Five of these stand on the rear plate of a heater's combustion chamber and steer part of the fan's air sideways, toward the plate's air holes. One of them also carries the overheat thermostat.

Requirements, from a seat point on the plate 185 mm from the chamber's axis:

- Two ST4.8 screws, 32 mm inward and outward along the radius, both 11 mm to the side where the air hole lies.
- Air hole: 44 mm across, 115 mm from the axis, 26° further round on that side.
- Plate's flat radius: about 239 mm.
- Air arrives square to the plate at about 4 m/s, a load well under 1 N.
- Thermostat: two 2.9 mm tapping screws 24 mm apart, body 17 mm across, standing in the oncoming air and off the plate.
- Warm, dusty air; damp when stored.
- 15,000 a year, all alike.

The air load is negligible, so thin sheet is enough: 1 mm galvanised DX51D, which needs no paint. At 15,000 a year it is stamped, with one bend.

A 20 mm foot lies on the plate with two 5.5 mm holes. From the bend a blade 95 mm long rises at 65° to the plate, leaning away from the air hole. Its face therefore meets the oncoming air and turns it over the foot, toward the hole. It stands 95 × sin 65° = 86 mm high and catches a strip 40 mm wide.

The part is 96 mm wide along the radius, from 137 to 233 mm, which stays on the plate's flat.

The thermostat sits on the blade 60 mm from the bend, in the air stream and clear of the hot plate. Its two 2.2 mm pilot holes are punched in every piece, so there is only one part to make and stock.

The model, in CadQuery:

```python
"""Deflector."""

from math import cos, radians, sin, tan
import cadquery as cq

THIN = 1
CLEAR = 5.5
DEFLECTOR_W = 96
DEFLECTOR_L = 95
DEFLECTOR_A = 65
DEFLECTOR_SCREWS = [(-32, 11), (32, 11)]
LIMIT_SCREWS = [(-12, -60), (12, -60)]

a = radians(DEFLECTOR_A)
miter = THIN / 2 * tan(a / 2)
end_y, end_z = -DEFLECTOR_L * cos(a), THIN / 2 + DEFLECTOR_L * sin(a)
dy, dz = THIN / 2 * sin(a), THIN / 2 * cos(a)

# Sheet bent with an inside radius of one thickness
deflector = (
    cq.Workplane("YZ")
    .polyline([
        (20, 0),
        (-miter, 0),
        (end_y - dy, end_z - dz),
        (end_y + dy, end_z + dz),
        (miter, THIN),
        (20, THIN),
    ])
    .close()
    .extrude(DEFLECTOR_W / 2, both=True)
    .edges(cq.selectors.NearestToPointSelector((0, miter, THIN)))
    .fillet(THIN)
    .edges(cq.selectors.NearestToPointSelector((0, -miter, 0)))
    .fillet(2 * THIN)
)

screw_holes = (
    cq.Workplane("XY")
    .pushPoints(DEFLECTOR_SCREWS)
    .circle(CLEAR / 2)
    .extrude(4, both=True)
)

# Plane along the middle of the sloping leg
leg = cq.Plane(origin=(0, 0, THIN / 2), xDir=(1, 0, 0), normal=(0, sin(a), cos(a)))
limit_holes = (
    cq.Workplane(leg)
    .pushPoints(LIMIT_SCREWS)
    .circle(2.2 / 2)
    .extrude(4, both=True)
)

result = deflector.cut(screw_holes).cut(limit_holes)
```
